To keep dirt and fingers out of a gripper's wedge drive, a plate must close the middle of its front face, lying flush in a recess 45.5 mm wide and 2 mm deep. Three countersunk M3 screws on a 38 mm circle, 120° apart, hold it, and midway between them three 18.5 mm wide jaw pads rise through the face and come within 20.6 mm of the centre. It carries no working load, the drive stops 1 mm beneath it, the surroundings are dry and indoor, and 600 are needed a year.

A flat plate without load needs only an outline and three holes, so it is laser-cut from 2 mm stainless 304 sheet, which fills the recess flush and needs no coating.

The disc is 45 mm across, leaving 0.25 mm all round. Three flats, 18 mm from the centre, keep 2.6 mm from the jaw pads at their innermost position. The corners between flats and rim are rounded to 3 mm.

The screw holes are 3.4 mm, countersunk to 6.2 mm. At 90° that sink is 1.4 mm deep, so 0.6 mm of straight hole remains below it and the heads do not stand above the face. Tumbling removes the cutting burr.

The part in CadQuery (millimetres):

```python
"""Cover."""

import math
import cadquery as cq

JAWS = 3
BETWEEN = 180 / JAWS  # screws stand midway between the jaws
CLEARANCE = {3: 3.4, 4: 4.5, 6: 6.6, 8: 8.5}
COVER_D = 45
COVER_T = 2
COVER_FLAT = 18
COVER_CORNER = 3
COVER_PCD, COVER_M, COVER_SINK = 38, 3, 6.2


def polar(radius, angle):
    return radius * math.cos(math.radians(angle)), radius * math.sin(math.radians(angle))


def between_jaws(pcd):
    return [polar(pcd / 2, BETWEEN + k * 360 / JAWS) for k in range(JAWS)]


cover = (
    cq.Workplane("XY")
    .circle(COVER_D / 2)
    .extrude(COVER_T)
    .polarArray(COVER_FLAT + COVER_D / 2, 0, 360, JAWS)  # room for the pads of the jaws
    .rect(COVER_D, COVER_D)
    .cutBlind(COVER_T)
    .edges("|Z")
    .fillet(COVER_CORNER)
    .faces(">Z")
    .workplane()
    .pushPoints(between_jaws(COVER_PCD))
    .cskHole(CLEARANCE[COVER_M], COVER_SINK, 90)
)

result = cover
```
